Design the housing that holds a robot's forward camera and slides down into a bracket. Heights are from the base plate, depths from the housing's front face.

Camera: board 25 x 24, 1 thick, with four holes on 21 x 12.5, the lower pair level with the lens. The lens block is 8.5 square and reaches 5.6 ahead of the board, with a short barrel beyond. Lens axis at height 25, board's lower edge at 15.5. A flat cable 16 wide leaves downward behind the board.

Bracket: cheeks 33 apart, from a stop at 12.5 up to 21. Each has a 90° vee groove centred at depth 5, its bottom 18.3 from the centre line. Two sprung fingers come up from below at depth 7.2 to 10. Their outer faces are 13.6 from centre, and hooks slope out from height 18.4 to reach 14.5 at height 19.

Another deck, fitted after the housing, lies at height 50. The aim must not wobble. 50 a year, indoors.

An open-backed box in PLA, printed on its front face, needs no support inside and lets the camera go in from behind. It is 32.6 wide, 10.5 deep and 33 high, with 1.6 walls, and ends 4.5 below the deck above. It must rise 8.5 to leave the cheeks, so that deck comes off first.

Four posts carry the board 5.8 behind the front, so the lens block ends just inside the face and only the barrel stands out. Their 1.6 pilot holes take 2 mm tapping screws. The window is 9 square.

The bottom is cut away behind the board for the cable and the bracket's fingers. Ledges 13.8 from centre, with tops at 18.5, give the hooks 0.7 to hold; their lower edges are chamfered to press the fingers inward.

Vee rails 1.5 high run loosely in the grooves, so they enter easily. Small crush ribs on the rails then bite by 0.14, to take up the play and keep the aim steady. A printed flank easily strays by 0.1: that still leaves a bite of 0.04, where ribs drawn to bite by only 0.04 would leave a gap of 0.06 and let the camera wobble. Before the rest are made, try one housing in its bracket, and shave the ribs if it goes in too hard.

CAD program (build123d, mm):

```python
"""Camera case. z = 0 is the base plate; the front face lies at x = -78.3, and depth runs toward +x."""

import math
from build123d import *

CAMERA_FRONT = -78.3
BRACKET_D = 10
BRACKET_H = 21
CASE_W = 32.6
CASE_D = 10.5
CASE_BOTTOM = 12.5
CASE_TOP = 45.5
CASE_WALL = 1.6
RAIL_H, RAIL_PLAY, RAIL_LEAD, RIB_R, RIB_CRUSH = 1.5, 0.5, 1, 0.5, 0.14  # the ribs still bite where a printed flank strays by 0.1
LEDGE_Y = 13.8
LEDGE_Z = 18.5
LENS_Z, LENS_BLOCK = 25, 8.5
CAMERA_HOLES = [(side * 10.5, LENS_Z + rise) for side in (-1, 1) for rise in (0, 12.5)]  # Pi camera: 21 x 12.5
CAMERA_BOARD_X = CAMERA_FRONT + 5.8
CUT = Mode.SUBTRACT
STANDING = (Align.CENTER, Align.CENTER, Align.MIN)


def block(xs, ys, zs, mode=Mode.ADD):
    """A box between two values on each axis."""
    with Locations((min(xs), min(ys), min(zs))):
        Box(*(abs(b - a) for a, b in (xs, ys, zs)), align=Align.MIN, mode=mode)


def about(middle, width):
    return middle - width / 2, middle + width / 2


def rods(d, span, places=((0, 0),), mode=Mode.ADD, along="z"):
    """Cylinders between two values along an axis; places are in the two other axes, in x, y, z order."""
    low, turn = min(span), {"x": (0, 90, 0), "y": (-90, 0, 0), "z": (0, 0, 0)}[along]
    with Locations(*[{"x": (low, a, b), "y": (a, low, b), "z": (a, b, low)}[along] for a, b in places]):
        Cylinder(d / 2, max(span) - low, rotation=turn, align=STANDING, mode=mode)


def both(*places):
    return [(x, side * y) for x, y in places for side in (-1, 1)]


CAMERA_MID = CAMERA_FRONT + BRACKET_D / 2


def camera_rails(rows, mode):
    """A vee on each side of the case, which slides down into the bracket's cheeks; rows are (z, the vee's height)."""
    for side in (-1, 1):
        vees = []
        for z, height in rows:
            with BuildSketch(Plane.XY.offset(z), mode=Mode.PRIVATE) as vee:
                Polygon(*[(CAMERA_MID + x, side * (CASE_W / 2 + out)) for x, out in ((height, 0), (0, height), (-height, 0))][::side], align=None)
            vees.append(vee.sketch)
        loft(vees, ruled=True, mode=mode)


back, inside, rail_z = CAMERA_FRONT + CASE_D, CAMERA_FRONT + CASE_WALL, CASE_BOTTOM + RAIL_LEAD
rib = (RAIL_H + RAIL_PLAY) / 2 - (RIB_R - RIB_CRUSH) / math.sqrt(2)
ribs = both(*[(x, CASE_W / 2 + rib) for x in about(CAMERA_MID, 2 * rib)])
with BuildPart() as case:
    block((CAMERA_FRONT, back), about(0, CASE_W), (CASE_BOTTOM, CASE_TOP))
    chamfer(case.edges().filter_by(Axis.X), 0.4)
    block((inside, back), about(0, CASE_W - 2 * CASE_WALL), (CASE_BOTTOM + CASE_WALL, CASE_TOP - CASE_WALL), CUT)
    rods(4.8, (inside, CAMERA_BOARD_X), CAMERA_HOLES, along="x")
    rods(1.6, (CAMERA_FRONT + 0.8, CAMERA_BOARD_X), CAMERA_HOLES, CUT, "x")
    block((CAMERA_FRONT, inside), about(0, LENS_BLOCK + 0.5), about(LENS_Z, LENS_BLOCK + 0.5), CUT)
    block((CAMERA_BOARD_X, back), about(0, 2 * LEDGE_Y), (CASE_BOTTOM, CASE_BOTTOM + CASE_WALL), CUT)
    for side in (-1, 1):  # ledges for the bracket's fingers, chamfered below
        block((inside, back), (side * LEDGE_Y, side * (CASE_W / 2 - CASE_WALL)), (CASE_BOTTOM, LEDGE_Z))
    with BuildSketch(Plane.YZ.offset(CAMERA_BOARD_X)):
        Polygon((-LEDGE_Y - RAIL_LEAD, CASE_BOTTOM), (LEDGE_Y + RAIL_LEAD, CASE_BOTTOM), (LEDGE_Y, rail_z), (-LEDGE_Y, rail_z), align=None)
    extrude(amount=back - CAMERA_BOARD_X, mode=CUT)
    camera_rails([(CASE_BOTTOM, RAIL_H - RAIL_LEAD), (rail_z, RAIL_H), (BRACKET_H, RAIL_H)], Mode.ADD)
    # A crush rib on each flank takes up the rail's play, so that the camera keeps its aim
    rods(2 * RIB_R, (rail_z + RAIL_LEAD, BRACKET_H), ribs)
    with Locations(*[(x, y, rail_z) for x, y in ribs]):
        Cone(0.1, RIB_R, RAIL_LEAD, align=STANDING)

result = case.part
```
